Two fingers turn this handle a quarter turn to shut a wall-mounted water valve, and its position must show the state: in line with the hose outlet when open, across it when shut. Distances are from the wall: the valve's 31.5 mm barrel ends at 54 mm, a 26 mm spigot at 56.5, a 17 mm hexagon at 65.5 and a 14 mm clip at 66.7, and the stem's 20-tooth spline, 7.6 mm over a 6.8 mm root, runs from 76 to 87. A chromed ABS plug, with a ribbed shank 5 mm across and 3.4 mm long, closes the hole of the handle's set screw. The handle takes 100 N at 40 mm from the axis, toward the wall or in turning, may reach 50 mm from the axis and 100 mm from the wall, stays dry inside but meets bathroom cleaners outside, and is needed 100,000 times a year.

Hub, lever and blind splined socket in one piece call for die casting: zinc, then drilled, tapped, polished and plated. The spline forms on the core pin with about half a degree of draft, so play grows from 0.03 mm a side at the floor to 0.13 mm at the mouth. A countersink guides the stem in.

The hub is 34 mm long and tapers for draft from 31.5 mm at its outer end to 30.9 mm at the rim, close to the barrel's size. Its rim stands 1.5 mm off the barrel and overlaps the spigot by 1 mm, which hides the cartridge. The hollow clears hexagon and clip. An 11.5 mm boss holds the spline, tied to the skirt by three ribs and a 7 mm web that carries an M4 set screw.

The lever reaches 43.5 mm and is 2.7 mm thick. Where it leaves the hub it is 29 mm wide, so 100 N gives 100 × 24.25/(29 × 2.7²/6) = 69 MPa, well under zinc's yield. Its tip curls toward the wall.

The part in FreeCAD (millimetres):

```python
"""Handle. z = 0 is the rim of its skirt, 55.5 mm from the wall, and +z points away from the wall.
SEAT_Z, the valve's seat, is measured from the wall, and STEM_END from that seat."""

import math
import FreeCAD as App
import Part
from FreeCAD import Vector

SEAT_Z = 30
EASE = 0.4  # chamfers and small clearances
SPLINE_D = 7.6
SPLINE_ROOT = 6.8
TEETH = 20
SPLINE_L = 11
TOOTH_FOOT, TOOTH_CREST = 0.43, 0.12  # half widths; the hobbed flanks are slightly curved
STEM_END = 57
HANDLE_Z, HANDLE_L, HUB_D, EDGE_R = 55.5, 34, 31.5, 0.5
LEVER_L, LEVER_T, LEVER_BLEND = 43.5, 2.7, 2
FLANK, TIP_R = 5, 7  # the lever's width
CURL_L, CURL_R, CURL_TURN, SCREW_IN = 8, 20, 35, 9.5
DRAFT, CORE_DRAFT = 0.5, 2
SKIRT_BORE, CROWN_BORE, CAP_T, CORE_R = 28, 26.2, 2.5, 0.5
BOSS_D, RIB_W, WEB_W = 11.5, 1.2, 7
SOCKET_PLAY, SOCKET_TAPER, SOCKET_MOUTH = 0.03, 0.1, 8.8  # play a side at the socket's floor, its draft a side, and its countersink
SCREW_D = 4
SOCKET_END = SEAT_Z + STEM_END - HANDLE_Z
BOSS_Z = SOCKET_END - SPLINE_L
SCREW_Z = HANDLE_L - SCREW_IN
SLOPE = math.tan(math.radians(DRAFT))
PLUG_HOLE = 4.9
PLUG_L = 3.4
SCREW = Vector(-HUB_D / 2, 0, SCREW_Z)
ORIGIN, X, Y, Z = Vector(0, 0, 0), Vector(1, 0, 0), Vector(0, 1, 0), Vector(0, 0, 1)


def polar(radius, angle, center=(0, 0)):
    a = math.radians(angle)
    return (center[0] + radius * math.cos(a), center[1] + radius * math.sin(a))


def merged(shape):
    """The shape with its split faces joined, cones included."""
    unify = Part.ShapeUpgrade.UnifySameDomain(shape)
    unify.build()
    return unify.shape()


def drafted(arcs, z, height, draft):
    """A prism that starts at z and narrows over its height. Its smooth outline runs counterclockwise along arcs,
    with straight lines between them. An arc is a center, a radius (negative if hollow) and two angles."""
    inset = abs(height) * math.tan(math.radians(draft))

    def slant(center, radius, angle):
        return (
            Vector(*polar(radius, angle, center), z),
            Vector(*polar(radius - inset, angle, center), z + height),
        )

    sides = []
    for arc, following in zip(arcs, arcs[1:] + arcs[:1]):
        center, radius, start, end = arc
        line = Part.makeLine(*slant(center, radius, min(start, end)))
        sides.append(line.revolve(Vector(*center, 0), Z, abs(end - start)))
        a, b = slant(center, radius, end)
        c, d = slant(*following[:3])
        if a.distanceToPoint(c) > 0.001:
            sides.append(Part.Face(Part.makePolygon([a, c, d, b, a])))

    ends = []
    for level in (z, z + height):
        rim = [e for side in sides for e in side.Edges if abs(e.CenterOfMass.z - level) < 0.001]
        ends.append(Part.Face(Part.Wire(Part.sortEdges(rim)[0])))
    shell = Part.makeShell(sides + ends)
    shell.sewShape()
    return Part.makeSolid(shell)


def spline_points(z, play=0):
    """The outline of the spline at z, grown by play."""
    root, tip = SPLINE_ROOT / 2 + play, SPLINE_D / 2 + play
    foot, crest = TOOTH_FOOT + play / 2, TOOTH_CREST + play / 2
    tooth = [(root, -foot), (tip, -crest), (tip, crest), (root, foot)]
    corners = [(r, math.tau * k / TEETH + aside / r) for k in range(TEETH) for r, aside in tooth]
    return [Vector(r * math.cos(a), r * math.sin(a), z) for r, a in corners]


def lever_side(top, bottom):
    """The side view of a layer of the lever, between two depths under its outer face. The tip curls toward the wall."""
    curl = LEVER_L - CURL_L
    center = (curl, HANDLE_L - CURL_R)

    def curl_points(radius):
        points = [polar(radius, 90 - turn, center) for turn in (0, CURL_TURN / 2, CURL_TURN)]
        return [Vector(x, 0, z) for x, z in points]

    outer, inner = curl_points(CURL_R - top), curl_points(CURL_R - bottom)
    straight = Part.makePolygon([
        outer[0],
        Vector(-LEVER_L, 0, HANDLE_L - top),
        Vector(-LEVER_L, 0, HANDLE_L - bottom),
        inner[0],
    ])
    tip = [Part.Arc(*inner).toShape(), Part.makeLine(inner[2], outer[2]), Part.Arc(*outer).toShape()]
    return Part.Face(Part.Wire(straight.Edges + tip))


def handle_outside():
    r, under = HUB_D / 2, HANDLE_L - LEVER_T
    root, reach = (r - LEVER_T * SLOPE, under), r + 2 * LEVER_BLEND
    # Hub, blended into the lever
    profile = [(0, 0), (r - HANDLE_L * SLOPE, 0), root, (reach, under), (reach, HANDLE_L), (0, HANDLE_L), (0, 0)]
    hub = Part.Face(Part.makePolygon([Vector(x, 0, z) for x, z in profile])).revolve(ORIGIN, Z, 360)
    corner = [e for e in hub.Edges if isinstance(e.Curve, Part.Circle) and abs(e.Curve.Radius - root[0]) < 0.01]
    hub = hub.makeFillet(LEVER_BLEND, corner)
    lever = lever_side(0, LEVER_T)
    lever.translate(Vector(0, -HUB_D, 0))
    lever = lever.extrude(Vector(0, 2 * HUB_D, 0))

    # End view: two flanks run from the hub to the arched tip
    flank = 90 - FLANK
    tip_angle = flank - math.degrees(math.acos((r - TIP_R) / (LEVER_L - TIP_R)))
    lower = polar(LEVER_L - TIP_R, -tip_angle)
    upper = polar(LEVER_L - TIP_R, tip_angle)
    outline = drafted(
        [
            ((0, 0), r, flank, 360 - flank),
            (lower, TIP_R, -flank, -tip_angle),
            ((0, 0), LEVER_L, -tip_angle, tip_angle),
            (upper, TIP_R, tip_angle, flank),
        ],
        HANDLE_L,
        -HANDLE_L,
        DRAFT,
    )

    outside = merged(merged(hub.fuse(lever)).common(outline))
    top = max(outside.Faces, key=lambda f: f.CenterOfMass.z)
    outside = merged(outside.makeFillet(EDGE_R, [min(top.Edges, key=lambda e: e.CenterOfMass.x)]))
    rim = min(outside.Faces, key=lambda f: f.CenterOfMass.z)
    outside = merged(outside.makeFillet(EDGE_R, rim.Edges))
    lines = [e for e in outside.Edges if isinstance(e.Curve, Part.Line) and abs(e.CenterOfMass.z - under) < 0.01]
    return merged(outside.makeFillet(EDGE_R, [min(lines, key=lambda e: e.CenterOfMass.y)]))


def pocket(web):
    """The room between the boss, the crown, a rib along y and a web along x, where x and y are positive."""
    corner = 2 * CORE_R
    inner, outer = BOSS_D / 2 + corner, CROWN_BORE / 2 - corner  # where the rounded corners have their centers
    low_in, low_out = [math.degrees(math.asin((web / 2 + corner) / d)) for d in (inner, outer)]
    high_in, high_out = [math.degrees(math.acos((RIB_W / 2 + corner) / d)) for d in (inner, outer)]
    room = drafted(
        [
            (polar(outer, low_out), corner, -90, low_out),
            ((0, 0), CROWN_BORE / 2, low_out, high_out),
            (polar(outer, high_out), corner, high_out, 180),
            (polar(inner, high_in), corner, 180, 180 + high_in),
            ((0, 0), -BOSS_D / 2, 180 + high_in, 180 + low_in),
            (polar(inner, low_in), corner, 180 + low_in, 270),
        ],
        BOSS_Z,
        HANDLE_L - CAP_T - BOSS_Z,
        CORE_DRAFT,
    )
    top = max(room.Faces, key=lambda f: f.CenterOfMass.z)
    return room.makeFillet(CORE_R, top.Edges)


def handle_hollow():
    """The room in the hub, round a boss that three ribs and the screw's web tie to the skirt."""
    crown = [pocket(RIB_W), pocket(WEB_W).mirror(ORIGIN, X)]
    crown += [room.mirror(ORIGIN, Y) for room in crown]
    bore = SKIRT_BORE / 2
    skirt = Part.makeCone(bore, bore - BOSS_Z * math.tan(math.radians(CORE_DRAFT)), BOSS_Z)
    return skirt.multiFuse(crown)


def handle_casting():
    mouth = SOCKET_MOUTH / 2
    # Splined socket and its countersink, cast on the core pin; the stem's end stands on its floor
    entry = spline_points(BOSS_Z, SOCKET_PLAY + SOCKET_TAPER)
    floor = spline_points(SOCKET_END, SOCKET_PLAY)
    socket = Part.makeLoft([Part.makePolygon(points + points[:1]) for points in (entry, floor)], True, True)
    countersink = Part.makeCone(mouth, 0, mouth, Vector(0, 0, BOSS_Z))
    return handle_outside().cut(handle_hollow()).cut(socket).cut(countersink)


# Set screw hole, with a plain, countersunk mouth for the plug
plug_mouth = PLUG_HOLE / 2 + EASE
result = (
    handle_casting()
    .cut(Part.makeCylinder(PLUG_HOLE / 2, PLUG_L + EASE, SCREW, X))
    .cut(Part.makeCone(plug_mouth, 0, plug_mouth, SCREW, X))
    .cut(Part.makeCylinder(SCREW_D / 2, HUB_D / 2, SCREW, X))
)
result = merged(result)
Part.show(result)
```
